We need the upper half of a dome that covers a tilting camera ball. Datum: the dome's centre, on the tilt axis; z up, mm.

- Lower half: 93 outside diameter, seam at z 0, with an upstanding lip 1.5 high between radii 44.6 and 45.5. In front it has a round notch about z 4.8, which widens forward by 0.7° a side, from radius 19.2 at the dome's centre to 19.7 at the wall. Its four pillars end at z 10, at x ±30.5 and ±17.2 fore and aft, for 2×6 tapping screws from below through 1.5 of plastic.
- Ball: radius 43, tilting from -10° to +50°. Its underside is flat, with the front edge 15.5° below level, so a recess opens behind the slot as the ball tilts up; a separate shield inside the dome closes that recess. Its fittings lie within 14.5 of the middle. The lens bezel, 14 across at z -1 and 42 ahead, must show fully from level upward. A 9.4 boss at z 15.3, 42 ahead, must pass at +50°.

A paw presses 50 N down, 12 behind centre. Hair and claws should find little gap. Quantity: 60,000 a year.

The cap is seen from all sides and must let the ball swing, so I mould it in black ABS as a 46.5 mm radius shell with a 1.5 mm wall.

The slot is 33 mm wide, to pass the fittings, and runs from 12.5° below the seam to 79.5° above it. The low end just shows the whole bezel with the lens level; at -10° the rim covers part of the lens. The top end lets the boss through at +50°. Round the slot the wall thickens inward to radius 43.7, which leaves 0.7 mm to the ball. At the low end that holds only up to about +4°: then the ball's flat underside rises past the rim, and at +50° about 34 mm of the slot stands open to the recess. There the shield has to stop hair and claws; the cap can't. The slot's edge is bevelled at 35°.

Because the slot passes below the seam, a round tongue carries its lower end and fills the notch. It tapers with the notch, 0.1 mm smaller in radius: 19.1 mm at the dome's centre, 19.6 mm at the wall. No joint then crosses the opening. Slides from front and rear form the tongue.

The edge is rebated over the lip. Four bosses, ribbed to the wall, take the screws from below, so none show.

CAD program (FreeCAD, mm):

```python
"""Cap."""

import math
import FreeCAD as App
import Part
from FreeCAD import Vector

DRAFT = 0.7
BOSS_D = 4.2
PILOT_D = 1.6
DOME_R = 46.5
DOME_T = 1.5
SLOT_HALF, SLOT_LOW, SLOT_HIGH, SLOT_FLARE, RIM_R = 16.5, -12.5, 79.5, 35, 43.7
TONGUE_R, TONGUE_Z = 19.1, 4.8
LIP_OUT = 45.5
LIP_H = 1.5
CAP_SEAT = 10
CAP_SCREWS = [(a * 30.5, b * 17.2) for a in (1, -1) for b in (1, -1)]
O, X, Y, Z = Vector(0, 0, 0), Vector(1, 0, 0), Vector(0, 1, 0), Vector(0, 0, 1)


def cos(degrees):
    return math.cos(math.radians(degrees))


def tan(degrees):
    return math.tan(math.radians(degrees))


def pin(point, d, length, draft=DRAFT):
    """Boss or cored hole: d across at the point, widening by the draft on the way up."""
    return Part.makeCone(d / 2, d / 2 + length * tan(draft), length, point)


def polygon(points):
    return Part.Face(Part.makePolygon(points + points[:1]))


def rib(start, end, height, t):
    """A wall whose lower edge runs from start to end; it thickens by the draft toward its root."""
    across = (end - start).cross(Z).normalize()
    root = t / 2 + height * tan(DRAFT)
    rise = Z * height
    corners = [start + across * (t / 2), start - across * (t / 2), start - across * root + rise, start + across * root + rise]
    return polygon(corners).extrude(end - start)


def slot_cutter():
    """The round-ended slot: a cone swung about the tilt axis, which bevels its rim."""
    spread = math.degrees(math.asin(SLOT_HALF / DOME_R))
    low, high = SLOT_LOW + spread, SLOT_HIGH - spread
    w0, w1 = [SLOT_HALF + (r - DOME_R * cos(spread)) * tan(SLOT_FLARE) for r in (38, 50)]
    half = polygon([Vector(0, -38, 0), Vector(w0, -38, 0), Vector(w1, -50, 0), Vector(0, -50, 0)])
    whole = polygon([Vector(w0, -38, 0), Vector(w1, -50, 0), Vector(-w1, -50, 0), Vector(-w0, -38, 0)])
    middle = whole.revolve(O, -X, high - low).rotated(O, X, -low)
    bottom = half.revolve(O, Y, 180).rotated(O, X, -low)
    top = half.revolve(O, -Y, 180).rotated(O, X, -high)
    return middle.multiFuse([bottom, top]).removeSplitter()


def make_cap():
    inner, rebate = DOME_R - DOME_T, LIP_H + 0.2
    room = Part.makeSphere(inner, O, Z, math.degrees(math.asin(rebate / inner)), 90, 360)
    room = room.fuse(Part.makeCylinder(LIP_OUT + 0.1, rebate + 1, Vector(0, 0, -1))).removeSplitter()
    room = room.rotated(O, Z, 90)
    # the wall stays thick round the slot, as a rim that comes close to the ball
    room = room.cut(rib(Vector(0, -50, -2), Vector(0, -6, -2), 50, 2 * TONGUE_R - 0.6))

    cap = Part.makeSphere(DOME_R).cut(Part.makeSphere(RIM_R)).rotated(O, Z, 90)
    tongue = Part.makeCylinder(TONGUE_R, 60, Vector(0, 0, TONGUE_Z), -Y)
    cap = cap.cut(Part.makeBox(100, 100, 50, Vector(-50, -50, -50)).cut(tongue))
    cap = cap.cut(room)
    cap = cap.cut(slot_cutter()).removeSplitter()

    # screw bosses, tied to the wall
    for x, y in CAP_SCREWS:
        boss = pin(Vector(x, y, CAP_SEAT), BOSS_D, 25)
        tie = rib(Vector(x, y, CAP_SEAT + 1), Vector(1.4 * x, 1.4 * y, CAP_SEAT + 1), 22, 0.9)
        cap = cap.fuse(boss.fuse(tie).common(Part.makeSphere(DOME_R - 1)))
    cap = cap.removeSplitter()

    # drafted holes for thread-forming screws; they run on to core the boss out
    for x, y in CAP_SCREWS:
        cap = cap.cut(pin(Vector(x, y, CAP_SEAT), PILOT_D + 0.06, 14, -DRAFT))
    return cap.removeSplitter()


result = make_cap()
Part.show(result)
```
